- Purpose: keep drips, fluff and fingers out of a 690 mm slot in the top of a bed-top exercising machine. Two lips close it, one from each edge, and meet on the centre plane.
- Datum: slot's centre plane and the outer face of the slotted wall.
- Wall: aluminium, 3 mm thick, edges at ±8 mm. The outer face is flat out to ±13 mm and then slopes down.
- A steel fin 4 mm thick and 41 mm long runs along the centre plane at up to 10 mm/s, both ways, over 572 mm.
- Free height: 5 mm under the wall, 18 mm above it.
- Wiped with disinfectant after each patient.
- 3,000 pieces a year.

The lip must make way for half the fin, 2 mm, and spring back for years. Its blade lies across the slot, so it can only fold up or down, and it slopes so that it folds down: to fit 6.2 mm of blade into 4 mm, the tip goes to √(6.2² − 4²) = 4.7 mm below the root, from 1.5 mm at rest. EPDM does that and stands water and disinfectant. The shape is constant, so it is extruded and cut to 690 mm.

A channel 3 mm high grips the slot's edge. Its foot reaches 4 mm under the wall, and its upper flange ends at 12.5 mm, on the flat. The fin's drag therefore cannot peel the lip off, and it can be slid on from the beam's end. But the channel is no tighter than the wall, and the fin drags the lip lengthwise, where nothing stops it. Once in place, the lip is therefore bonded to the wall under its upper flange, with a cyanoacrylate that suits EPDM.

From the channel a blade runs 6 mm to the centre plane. It thins from 2 mm at the root to 1 mm at the tip, so it bends easily where the fin passes. Its top falls by 2 mm on the way, because a level blade could fold up and jam in the 1 mm between the fin and the strips described below. The slope leaves a shallow gutter where the blades meet. It has to be wiped dry, as the fin lets through what stands in it. The lip stands 2 mm above the wall and 2 mm below it, well clear of what moves there. Where the fin passes, the tip sinks to 1.2 mm below the wall, which is clear too.

Alone, the lips do not keep fingers out: a finger that is pushed in folds the blades as the fin does, and finds 12 mm between the channels. The beam's designer is therefore asked for a stiff strip over each of them, of stainless steel 1.5 mm thick. It lies on the lip's top, with its edge 3 mm from the centre plane and its ends 2 mm short of the housings, and is bonded to the wall's slope once the lips are in place. The 6 mm between the strips let the fin through with 1 mm on each side, and stop a finger: through such a slot a fingertip reaches less than 10 mm (ISO 13857), and what moves under the wall is 3.5 + 3 + 5 = 11.5 mm below the strips' top. The bottom of the gutter is then 2 + 1.5 = 3.5 mm below the strips' top, where a cloth over a finger does not reach, so it is disinfected and dried with a thin foam swab, drawn along lightly between the strips. Under each strip's edge a wedge remains, 3 mm deep and 1 mm high at its mouth, which even a swab hardly cleans. Until the beam has these strips, fingers are not kept out.

The model, in CadQuery:

```python
"""Slot lip. y = 0 is the slot's centre plane, z = 59 the wall's outer face, and x = 0 the middle of the lip's length."""

import cadquery as cq

BEAM_X = (136, 826)
BEAM_Z = (7, 59)
BEAM_WALL = 3
RIDGE_Y = 13
SLOT_Y = 8


def lip_outline():
    """A channel that grips the slot's edge, with a blade that slopes down to the other lip's in the middle; the fin folds them down as it passes."""
    top, under = BEAM_Z[1], BEAM_Z[1] - BEAM_WALL
    return [(0, top - 1), (SLOT_Y - 2, top), (SLOT_Y - 2, under - 2), (SLOT_Y + 4, under - 2), (SLOT_Y + 4, under),
            (SLOT_Y, under), (SLOT_Y, top), (RIDGE_Y - 0.5, top), (RIDGE_Y - 0.5, top + 1.4), (RIDGE_Y - 2, top + 2),
            (SLOT_Y - 2, top + 2), (0, top)]


lip = (
    cq.Workplane("YZ")
    .polyline(lip_outline())
    .close()
    .extrude((BEAM_X[1] - BEAM_X[0]) / 2, both=True)
)

result = lip
```
